Background: three of a delivery robot's round plastic covers have no screws showing. Small blocks, cemented inside them, take the screws that hold them to the chassis plates.

Requirements:
- Bond to the inside of an ABS cover of radius 267 mm.
- Lie flat on a metal plate with an M4 thread at radius 254 mm. The screw enters from the side away from the plate and needs about 6 mm of thread.
- Some blocks hang under the plate, where the cover ends 10 mm below it. Neither block nor screw may show beneath that edge.
- Hold against a 50 N pull on the cover.
- The same block fits all places; 2,400 a year.

At 2,400 a year of one small shape, a flat part cut many to a sheet is cheapest. The block is routed from 10 mm ABS sheet, the covers' own material, so solvent cement joins the two. It must not be laser cut: ABS this thick melts and chars at the edge, and its fumes contain hydrogen cyanide.

Its outer face is curved to radius 266.9 mm and leaves 0.1 mm for the cement. It is 28 mm wide and 10 mm high, which gives about 280 mm² of bond; 50 N loads that to 0.18 MPa.

The full 10 mm is used, so the block ends level with the cover's edge. The M4 hole is therefore countersunk, 9 mm across, and the head doesn't hang below. An M4 x 16 screw then has its 6 mm in the plate. The block is 22 mm deep, and the two inner corners are rounded to 5 mm.

The part in CadQuery (millimetres):

```python
"""Shell block. The origin is the screw's axis on the face that lies on the plate, z points away from the plate, and the cover's axis is at y = 254."""

import cadquery as cq

CLEAR = {3: 3.4, 4: 4.5, 5: 5.5, 6: 6.6, 8: 9}
CSK_D = {3: 6.8, 4: 9}  # ISO 10642
BASE_R, SKIN = 270, 3
BLOCK_W, BLOCK_DEEP, BLOCK_T, BLOCK_R, GLUE_GAP = 28, 22, 10, 254, 0.1  # bonded blocks

outline = (
    cq.Workplane("XY")
    .center(0, BLOCK_R - BASE_R + SKIN)
    .rect(BLOCK_W, 2 * BLOCK_DEEP)
    .extrude(BLOCK_T)
)

block = (
    cq.Workplane("XY")
    .center(0, BLOCK_R)
    .circle(BASE_R - SKIN - GLUE_GAP)
    .extrude(BLOCK_T)
    .intersect(outline)
    .edges("|Z")
    .edges(">Y")
    .fillet(5)
    .faces(">Z")
    .workplane(origin=(0, 0, 0))
    .cskHole(CLEAR[4], CSK_D[4], 90)
)

result = block
```
